This block ties a drone's folding arm to its body. Datum: arm axis at the mating face; x outward, z up.

- Body plates, 2 mm thick, touch it at z ±17 and end at x −17. Each has 3.4 mm holes at x −34 and −21.5, y ±13, for M3 screws reaching 6 mm in, and a hole for a 4 mm dowel at x −27, y 0.
- The arm closes flat against x = 0. It folds down 60° on a 5 x 35 mm pin along y, at x 0, z −28. Its knuckle is 17.8 mm wide, and its toe needs a stop at x −7.5, z −31.5 to −34.5.
- An M6 lock screw, in a 6 mm long wire thread insert, enters from above at x −7.
- A 15.5 x 8.4 mm cable plug passes along the axis.
- Thrust: 80 N upward, 518 mm out.
- Wet, dusty; 900 a year.

The thrust makes 41 N m. If the faces bear level with the arm's axis, that pulls the pin outward with 1,480 N.

I mill the block from 6061 in five set-ups and hard anodise it, since the joint faces rub at each fold. The pin, dowel and threaded holes are plugged in the bath, because the coat would narrow them. Behind the face it fills the 34 mm between the plates. In front a fork drops to z −35, just below the toe's stop. The fork's slot is 18 mm wide, so each leg is 9 mm thick and 11 mm deep. Bending where the legs leave the body is 1,480 x 11 / 363 = 45 MPa.

The cable bore is 18 mm, because the plug measures 17.6 mm corner to corner, and its mouth is rounded to spare the wires. The block is 36 mm wide, so the pin lies sunk at both ends. Dowel holes 6.8 mm deep stop just short of the cable bore. The dowels take the arm's push and pull into the plates, and the M3 screws clamp.

The part in OpenSCAD (millimetres):

```openscad
// Root block.

$fn = 96;
eps = 0.01;

INSERT_D = 7.3;
PITCH = 0.5;  // ISO metric coarse, M3
DRILL_POINT = 140;
// the cable's plug passes this bore, and its mouth at the fold is rounded
WIRE_BORE = 18;
MOUTH_R = 2;
BLEND = 5.5;
BODY_GAP = 34;
ROOT_L = 40;
ROOT_W = 36;
ROOT_DROP = 28;
ROOT_LUG_R = 7;
ROOT_PIN_D = 5;
ROOT_FORK_W = 18;
ROOT_FORK_TOP = -14;
ROOT_WEB = 7.5;
ROOT_HEEL = 11;
ROOT_LOCK_X = -7;
ROOT_SCREWS = [for (x = [-34, -21.5], y = [-13, 13]) [x, y]];
ROOT_TAP = 7;
DOWEL_X = -27;
DOWEL_D = 4;
DOWEL_DEPTH = 6.8;
PIN_PRESS = 0.02;

top = BODY_GAP / 2;
foot = -ROOT_DROP - ROOT_LUG_R;

// A flat-bottomed hole below the origin.
module bore(d, depth, lead_in = 0) {
    translate([0, 0, -depth])
        cylinder(d = d, h = depth + eps);
    if (lead_in > 0)
        translate([0, 0, -lead_in])
            cylinder(r1 = d / 2, r2 = d / 2 + lead_in + eps, h = lead_in + eps);
}

// A blind hole that ends in the drill's point.
module drilled(d, depth) {
    point = d / 2 / tan(DRILL_POINT / 2);
    bore(d, depth);
    translate([0, 0, -depth - point])
        cylinder(r1 = 0, r2 = d / 2, h = point);
}

function tap_drill_depth(depth) = depth + 2 * PITCH;

module tapped(d, depth) {
    drilled(d - PITCH, tap_drill_depth(depth));
    bore(d, depth);
}

// The leads' way in from a mating face at x = 0, with a rounded mouth.
module wire_bore(depth) {
    r = WIRE_BORE / 2;
    rotate([0, -90, 0])
        rotate_extrude()
            polygon(concat(
                [[0, -eps], [r + MOUTH_R, -eps]],
                [for (a = [270:-3.75:180])
                    [r + MOUTH_R + MOUTH_R * cos(a), MOUTH_R + MOUTH_R * sin(a)]],
                [[r, depth + eps], [0, depth + eps]]
            ));
}

module side() {
    // the inner corners, under the body and above the lug, are blended
    offset(r = -BLEND) offset(delta = BLEND) {
        translate([-ROOT_L, -top])
            square([ROOT_L, BODY_GAP]);
        // leg, with its heel rounded
        hull() {
            translate([-ROOT_HEEL, -top])
                square([ROOT_HEEL, top]);
            translate([-ROOT_HEEL + 1, foot + 1])
                circle(r = 1);
            translate([-1, foot])
                square(1);
        }
        translate([0, -ROOT_DROP])
            circle(r = ROOT_LUG_R);
    }
}

module fork() {
    translate([-ROOT_WEB, 0, 0])
        rotate([90, 0, 90])
            linear_extrude(height = 20)
                translate([-ROOT_FORK_W / 2, ROOT_FORK_TOP - 30])
                    offset(r = 3) offset(delta = -3)
                        square([ROOT_FORK_W, 30]);
}

difference() {
    rotate([90, 0, 0])
        linear_extrude(height = ROOT_W, center = true)
            side();

    fork();
    wire_bore(ROOT_L);

    // hinge pin
    translate([0, ROOT_W / 2, -ROOT_DROP])
        rotate([-90, 0, 0])
            bore(ROOT_PIN_D - PIN_PRESS, ROOT_W + eps, 0.3);

    // lock insert
    translate([ROOT_LOCK_X, 0, top])
        bore(INSERT_D, top);

    // dowels and screws, from the top and the bottom
    for (side_z = [0, 1])
        mirror([0, 0, side_z]) {
            translate([DOWEL_X, 0, top])
                drilled(DOWEL_D - PIN_PRESS, DOWEL_DEPTH);
            for (p = ROOT_SCREWS)
                translate([p[0], p[1], top])
                    tapped(3, ROOT_TAP);
        }
}
```
